A rotary throttle in a small hydraulic damper needs a sleeve between its aluminium block and its hardened steel spool, which is 5.99 mm thick and must turn freely with 275 bar at the inlet. From the block's lower face upward, the sleeve's bore in the block is 9.97 mm and 23.5 mm deep, and 3.3 mm oil ways meet it at 12.5 mm (outlet) and 19 mm (inlet); the spool fills 0 to 22.5 mm, with a set screw at 2.5 mm and an O-ring at 8.6 mm, and goes in from below. The motor hangs underneath on a 6.95 mm pilot, 1.5 mm long, and shares two M2 screws at 7.25 mm from the axis and a 2.5 mm dowel, at the same radius between them, which also sets the sleeve's angle. Yearly need: 1,200.

Bronze runs well against hardened steel, and the sleeve is round but for its flange, so it is turned from phosphor bronze.

Its outside is 10 mm ± 0.005 mm, a press fit of about 0.03 mm, which is the only seal between the ports. Grooves 3.4 mm wide and 8 mm across carry the oil round. Each feeds two 2.4 mm windows that face each other, so the pressure doesn't push the spool aside. At the grooves 1 mm of wall remains. Taken as a plain tube, 275 bar narrows the bore by 0.007 mm, still within the spool's 0.01 mm of play. The press fit closes it by about 0.012 mm more, which would jam the spool, so the bore is honed to 6 mm after the sleeve is pressed in, and the block is then flushed.

The 6 mm bore opens to 7 mm over the first 6.5 mm. That centres the motor's pilot, leaves room at the set screw, and leads the O-ring in over a 30° cone.

A 2 mm flange takes both screws. The dowel sits in a slot, 2.8 mm long radially and 2.53 mm wide: it fixes the windows' angle, while the bore alone centres the sleeve.

The model, in CadQuery:

```python
"""Valve liner. Each groove feeds two windows that face each other. The block's lower face is at z = 45."""

import math
import cadquery as cq

LEAD = 0.3  # lead-in of bores and shafts
SEAL_CONE = 30  # lead-in of every bore that a seal enters
BLOCK_Z = 45
OUTLET_Z = 57.5
INLET_Z = 64
LINER_D = 10
LINER_TOP = 68.3
LINER_GROOVE = (8, 3.4)
LINER_WINDOW = 2.4
LINER_MOUTH = (7, 6.5)
VALVE_FLANGE_R = 5.4
LINER_FLANGE = 2
VALVE_EAR_R = 2.2
VALVE_EAR_AT = 7.25
VALVE_HOLE, VALVE_SLOT = 2.4, (2.8, 2.53)  # the flanges take the dowel in a radial slot, as their seats centre them
SPOOL_D = 6
MOTOR_Z = BLOCK_Z - LINER_FLANGE


def square_groove(r, root, low, high):
    return [(r, low), (root, low), (root, high), (r, high)]


def at_port(r, root, z):
    return square_groove(r, root, z - LINER_GROOVE[1] / 2, z + LINER_GROOVE[1] / 2)


def valve_flange():
    """Two ears for the screws and one for the dowel; liner and motor share it."""

    def on(x, y, r, way):
        return (x + r * math.cos(way), y + r * math.sin(way))

    diagonal = math.pi / 4
    flank = math.pi / 2 + math.acos((VALVE_FLANGE_R - VALVE_EAR_R) / VALVE_EAR_AT)
    middle = (diagonal + flank) / 2
    dowel_ear = (VALVE_EAR_AT, 0, VALVE_EAR_R)
    upper_ear = (0, VALVE_EAR_AT, VALVE_EAR_R)
    lower_ear = (0, -VALVE_EAR_AT, VALVE_EAR_R)
    centre = (0, 0, VALVE_FLANGE_R)
    return (
        cq.Workplane("XY", origin=(0, 0, MOTOR_Z))
        .moveTo(*on(*dowel_ear, -diagonal))
        .threePointArc(on(*dowel_ear, 0), on(*dowel_ear, diagonal))
        .lineTo(*on(*upper_ear, diagonal))
        .threePointArc(on(*upper_ear, middle), on(*upper_ear, flank))
        .lineTo(*on(*centre, flank))
        .threePointArc(on(*centre, math.pi), on(*centre, -flank))
        .lineTo(*on(*lower_ear, -flank))
        .threePointArc(on(*lower_ear, -middle), on(*lower_ear, -diagonal))
        .close()
        .extrude(LINER_FLANGE)
    )


LINER_SECTION = [
    (0, BLOCK_Z),
    (LINER_D / 2, BLOCK_Z),
    *at_port(LINER_D / 2, LINER_GROOVE[0] / 2, OUTLET_Z),
    *at_port(LINER_D / 2, LINER_GROOVE[0] / 2, INLET_Z),
    (LINER_D / 2, LINER_TOP - LEAD),
    (LINER_D / 2 - LEAD, LINER_TOP),
    (0, LINER_TOP),
]

mouth_r, spool_r = LINER_MOUTH[0] / 2, SPOOL_D / 2
mouth_end = MOTOR_Z + LINER_MOUTH[1]
cone_end = mouth_end + (mouth_r - spool_r) / math.tan(math.radians(SEAL_CONE))
BORE_SECTION = [
    (0, MOTOR_Z),
    (mouth_r + LEAD, MOTOR_Z),
    (mouth_r, MOTOR_Z + LEAD),
    (mouth_r, mouth_end),
    (spool_r, cone_end),
    (spool_r, LINER_TOP),
    (0, LINER_TOP),
]

liner = cq.Workplane("XZ").polyline(LINER_SECTION).close().revolve(360, (0, 0, 0), (0, 1, 0))
bore = cq.Workplane("XZ").polyline(BORE_SECTION).close().revolve(360, (0, 0, 0), (0, 1, 0))
windows = (
    cq.Workplane("YZ")
    .pushPoints([(0, OUTLET_Z), (0, INLET_Z)])
    .circle(LINER_WINDOW / 2)
    .extrude(LINER_D / 2, both=True)
)
dowel_slot = (
    cq.Workplane("XY", origin=(0, 0, MOTOR_Z))
    .center(VALVE_EAR_AT, 0)
    .slot2D(*VALVE_SLOT)
    .extrude(LINER_FLANGE)
)
screw_holes = (
    cq.Workplane("XY", origin=(0, 0, MOTOR_Z))
    .pushPoints([(0, VALVE_EAR_AT), (0, -VALVE_EAR_AT)])
    .circle(VALVE_HOLE / 2)
    .extrude(LINER_FLANGE)
)

result = liner.union(valve_flange()).cut(dowel_slot).cut(bore).cut(windows).cut(screw_holes)
```
